The turning output of a robot's wrist joint. Heights are from the housing's output end; the next link lies below.
- Gear: a Ø60 ring with its face at 7.5 mm and sixteen M3 threads on Ø54.
- Next link: a shoulder Ø83 at −9 mm with a spigot Ø71.96 × 10, an O-ring of 1.5 mm cord at its foot, twenty radial M2.5 threads 5.9 mm from the shoulder, and a 3 mm pin standing 3 mm out of its end, 33 mm off the axis.
- A lip seal for a Ø70 shaft from 5.5 to 9.5 mm, in an Ø81 bore.
- A loose plastic ring, Ø77.1 inside, from 1 to 5 mm.
- A cable tube, Ø11.96, is bonded in at the centre.
- A rubber band 5.8 mm wide covers the radial screws.
- Torque up to 54 N m, both ways; 1,500 a year.

Gear, seal and spigot must run true to each other, so their seats are turned on one piece. I choose 7075 for the skirt: it is only 3.7 mm thick under the band, and twenty countersunk heads press into it.

The skirt's bore is Ø72 js7. The screws must first close its play on the spigot before they clamp, so a looser fit would waste their force. Their countersinks lie 6 mm from the rim, 0.1 mm beyond the threads, which draws the skirt home.

A 6 mm web joins the skirt to the gear. Sixteen M3 screws on a 27 mm radius each carry 54 / 0.027 / 16 = 125 N, and their heads are sunk in the web. Above the web, a collar 5 mm thick centres the gear's ring inside and gives the lip seal its Ø70 land outside.

Bare, that land would be too soft: 7075-T6 has about 175 HV, and a lip seal needs some 300 HV even on a slow shaft, so the lip would wear a groove and leak. I therefore have the land hard-anodised 30 µm thick, to at least 300 HV, and polished to Ra 0.4, with the bores for gear, spigot and tube masked to keep their fits. Half of the coat grows outward, so the land is turned to Ø69.97 and finishes at Ø70.

The model, in build123d:

```python
"""Small flange."""

import math
from typing import NamedTuple
from build123d import *

LEAD = 0.5  # lead-in chamfer
EDGE = 0.3  # edge break, and lead-in on thin walls
SLIP = 0.02  # off the radius of a pilot or bonded shaft; where that is a bought part, on the radius of its bore
GAP = 0.5  # between faces that must not touch
PITCH = {2: 0.4, 2.5: 0.45, 3: 0.5, 4: 0.7, 5: 0.8, 6: 1, 8: 1}  # the M8 is a fine thread
CLEARANCE = {2: 2.4, 2.5: 2.9, 3: 3.4, 4: 4.5, 5: 5.5, 8: 9}
HEAD = {2: 3.8, 2.5: 4.5, 3: 5.5, 4: 7, 5: 8.5}  # ISO 4762; the head is as high as the screw is thick


class SMALL_COUPLING:
    r, rim, band = 41.5, 3, 6
    groove_r, spigot_r, play, bore_r, length = 39.7, 36, 0.02, 30, 10
    screw, screw_length, screws, head, key = 2.5, 8, 20, 5.6, 1.5  # ISO 10642


DOWEL = 3
DOWEL_PROUD = 3
SUNK, DRAW = 0.1, 0.1  # how far a countersunk head lies under the surface, and its thread nearer the shoulder than its countersink
CORD_CHAMFER = 2.1


class Socket(NamedTuple):
    """A keyed socket that lies flat on a board."""

    x: float  # the middle of its mouth
    y: float
    facing: float
    height: float  # from the board to its contacts
    plug: float  # how far the mated plug stands out of the mouth
    pitch: float = 0
    side: int = 1  # -1: under the board


XT30 = (2.6, 8, 5)
MICRO_FIT = (2.5, 7.7, 3)
GH = (2.2, 2.5)


class SMALL:
    name = "Small"
    output = branch = SMALL_COUPLING
    belly, top, corner = (43.5, 42), (40, 119), 7
    axis_z, shoulder_x, root_r, blend = 53, 51, 41.5, 9
    rim_z, slant = 75, 24
    cap_screw_r, cap_screw_angles, cap_screw_length = 35, (60, 180, 300), 12
    cap_notch = 6  # each screw's recess runs so far outward, and opens as a notch in the cap's edge
    port = None
    cap_wall, cap_seat_z, pillar_top = 2, 113, 107
    room_r, ledge_r, ledge_top, neck_wall, neck_flange, chamber_r = 38.8, 30.5, 48, 4.5, 6, 37
    web_top, ring_r, ring_top, land_r = 7.5, 38.5, 5, 35
    gear_size, gear_r, gear_z, gear_top, brim = 17, 40, 16, 33, 1.2
    spline_r, flex_r, race_r = 30, 21.5, 31
    gear_screw, gear_screw_length, gear_screw_r, gear_screw_start = 3, 25, 37, 0.5
    frame_screw, frame_screw_length, frame_screw_r = 4, 12, 34.5
    frame_screw_angles, frame_dowel_angle = (30, 90, 150, 210, 270, 330), 240
    output_screw_length, output_screw_r = 8, 27
    wave_seal_r, wave_seal, wave_seat, shaft_z, wave_hub_r = 13, 4, 15.5, 18.5, 15.5
    wave_screw, wave_screw_length, wave_screw_r = 2.5, 8, 9.5
    flange_top, frame_r, frame_top, nose_r = 42, 30, 59, 20.5
    front_bearing, front_z, seal_r = (25, 37, 7), 28, 16  # 6805
    rear_bearing, rear_z = (20, 32, 7), 56  # 6804
    spring_strip, spring_free, spring_newtons = 0.4, 2.8, 80
    stator_r, stator_bore_r, stator_z, stack, end_turns, rotor_bore_r = 25, 16, 40, 13, 3, 12
    plate_top, plate_screw, plate_screw_length, plate_screw_r = 67.5, 2.5, 14, 27.5
    brake_r, brake_top, brake_screw_r, brake_screw_length = 23.5, 78.5, 20.5, 14
    tail_r, flat_r, shaft_bore_r = 9, 8.4, 7
    tube_r, tube_bore_r, tube_bearing = 6.5, 5, (12, 18, 4)  # 6701
    motor_ring, output_ring = (15.5, 21), (8.5, 13)
    pillar_r, board_r = 27, 31
    harness_wire, motor_wire, riser_r = 1.8, 1.4, 35.5
    tube_power, tube_signal = Socket(-17.5, -9, 90, *MICRO_FIT), Socket(20.5, 1.5, 180, *GH)
    branch_power, branch_signal = Socket(14, -15.5, 0, *XT30), Socket(27, 0, 0, *GH, side=-1)
    motor_socket = Socket(-14, 17, 180, *MICRO_FIT)
    watts, amps, rated, peak, brake_torque = 140, 3, 31, 54, 0.6
    grams = dict(outer=220, inner=130, spline=80, flex=45, wave=60, stator=125, rotor=32, brake=105, disc=14, front=22, rear=18, tube=3)


WEB_Z, WEAR_Z, PILOT = 1.5, 1, 2
OUTPUT_SCREWS = 16


def sin(a):
    return math.sin(math.radians(a))


def cos(a):
    return math.cos(math.radians(a))


def polar(r, a, z=0):
    return Vector(r * cos(a), r * sin(a), z)


def evenly(count, start=0.5):
    """Angles round a circle, the first so many steps off the x axis."""
    return [(k + start) * 360 / count for k in range(count)]


def facing_up(r, angles, z):
    return [Pos(polar(r, a, z)) for a in angles]


def facing_down(r, angles, z):
    return [Pos(polar(r, a, z)) * Rot(180, 0, 0) for a in angles]


def facing_out(r, angles, z):
    return [Rot(0, 0, a) * Pos(r, 0, z) * Rot(0, 90, 0) for a in angles]


def within(frame, places):
    return [frame * place for place in places]


def corners(profile):
    """The (r, z) points of a closed profile; a third number chamfers that corner."""
    points = []
    for before, here, after in zip(profile[-1:] + profile, profile, profile[1:] + profile[:1]):
        if len(here) == 2:
            points.append(here)
            continue
        for other in (before, after):
            t = here[2] / math.dist(here[:2], other[:2])
            points.append((here[0] + t * (other[0] - here[0]), here[1] + t * (other[1] - here[1])))
    return points


def half_section(profile):
    with BuildSketch(Plane.XZ) as sketch:
        with BuildLine():
            Polyline(corners(profile), close=True)
        make_face()
    return sketch.sketch


def turned(profile):
    with BuildPart() as part:
        revolve(half_section(profile), Axis.Z)
    return part.part


class Holes(NamedTuple):
    """Like holes. Each goes down the z axis of its place."""

    name: str
    places: list
    d: float
    depth: float
    kind: str = "drill"  # drill, flat (flat bottom), ream or tap
    through: bool = False
    start: float = 0  # metal that stands above the place
    sink: float = 0  # diameter of a 90 degree countersink


def hole_profile(holes):
    """A blind thread's core hole goes three pitches deeper."""
    r, top, floor = holes.d / 2, holes.start, -holes.depth
    mouth = [(r, r - holes.sink / 2), (holes.sink / 2 + SUNK, SUNK), (0, SUNK)] if holes.sink else [(r, top), (0, top)]
    if holes.kind == "tap" and not holes.through:
        pitch = PITCH[holes.d]
        return [(0, floor - 3 * pitch), (r - pitch / 2, floor - 3 * pitch), (r - pitch / 2, floor), (r, floor), *mouth]
    return [(0, floor), (r, floor), *mouth]


def drill(*groups):
    """Cuts the holes in the part that is being built."""
    for holes in groups:
        cutter = turned(hole_profile(holes))
        with Locations(*holes.places):
            add(cutter, mode=Mode.SUBTRACT)


def seam(c):
    return c.rim + c.band


def radial_screws(c, r=None, draw=DRAW):
    """In a coupling's frame the shoulder is z = 0 and the spigot points up. Each head bears on the side of its countersink that lies toward the shoulder."""
    return facing_out(r or c.groove_r - SUNK + DRAW / 2, evenly(c.screws), c.rim + c.band / 2 - draw)


def on_spigot(c, z):
    return facing_up((c.spigot_r + c.bore_r) / 2, [0], c.length + z)


def skirt_holes(c, frame=Location()):
    return [
        Holes("radial screws", within(frame, radial_screws(c, c.groove_r, 0)), CLEARANCE[c.screw], c.groove_r - c.spigot_r + 0.5, through=True, sink=c.head + 2 * SUNK),
        Holes("dowel", [frame * place * Rot(180, 0, 0) for place in on_spigot(c, GAP)], DOWEL + 0.1, DOWEL_PROUD, "flat"),
    ]


def tube_seat_r(s):
    return s.tube_r - 0.5


def flange_profile(s):
    """Finished sizes: the seal's land, at land_r, is hard-anodised and polished."""
    c, foot = s.output, -seam(s.output)
    return [
        (tube_seat_r(s), WEB_Z, EDGE), (c.spigot_r, WEB_Z), (c.spigot_r, foot, CORD_CHAMFER), (c.r, foot, EDGE), (c.r, -c.band), (c.groove_r, -c.band),
        (c.groove_r, WEAR_Z), (s.ring_r, WEAR_Z), (s.ring_r, s.ring_top, LEAD), (s.land_r, s.ring_top), (s.land_r, s.web_top + PILOT, 2 * LEAD),
        (s.spline_r + SLIP, s.web_top + PILOT, LEAD), (s.spline_r + SLIP, s.web_top), (tube_seat_r(s), s.web_top, EDGE),
    ]


def output_screws(s):
    return facing_down(s.output_screw_r, evenly(OUTPUT_SCREWS), WEB_Z + s.gear_screw + EDGE)


def flange_holes(s):
    seats, sunk = output_screws(s), s.gear_screw + EDGE
    return [
        Holes("gear screw heads", seats, HEAD[s.gear_screw] + 0.5, 0, "flat", start=sunk),
        Holes("gear screws", seats, CLEARANCE[s.gear_screw], s.web_top - WEB_Z - sunk, through=True),
        *skirt_holes(s.output, Pos(0, 0, -seam(s.output))),
    ]


profile = flange_profile(SMALL)
holes = flange_holes(SMALL)

with BuildPart() as part:
    revolve(half_section(profile), Axis.Z)
    drill(*holes)

result = part.part
```
